Job: carry torque from a magnetic coupling to the propeller along a vehicle's flooded tail.

From the shaft's aft end: a metal end journal takes the first 25 mm and the coupling's rotor takes the last 25 mm. The floors of their blind sockets are 721 mm apart. A third journal, 25 mm long, sits from 473 to 498 mm. All three are bonded on and bored to suit you. They are 15 mm outside, with one groove 14.3 mm across, and must keep at least 1 mm of wall.

The motor gives up to 0.6 N m at 300 rpm. If the propeller jams, the coupling slips at about 3 N m. The bonded ends shut air inside anything hollow, with 30 bar of seawater outside. Keep it light, since weight this far aft has to be floated. Six a year.

Weight and corrosion matter more here than strength. A phenolic laminate tube, 12 mm outside with a 2 mm wall, weighs roughly 0.06 kg; the same tube in stainless steel would weigh 0.36 kg. Laminate also keeps the metal journals electrically apart.

At the 3 N m slip torque the shear is 3,000 × 6 / 1,634 = 11 MPa, and in normal running at most 2.2 MPa. The sea on the closed tube adds hoop compression, which in so thick a wall is highest at the bore: 2 × 3 × 6² / (6² − 4²) = 10.8 MPa. Each 25 mm bond carries only 3,000 / (π × 12 × 25 × 6) = 0.5 MPa, so no pins are needed.

With 12 mm outside, the journals keep 1.4 mm of wall, and 1.1 mm under the groove. The tube is plain from end to end and is sawn to 721 mm from stock.

The model, in CadQuery:

```python
"""Drive shaft."""

import cadquery as cq

SHAFT_R = 6
SHAFT_WALL = 2
SHAFT_ENDS = (120, 841)

result = (
    cq.Workplane("YZ")
    .circle(SHAFT_R)
    .circle(SHAFT_R - SHAFT_WALL)
    .extrude(SHAFT_ENDS[1] - SHAFT_ENDS[0])
)
```
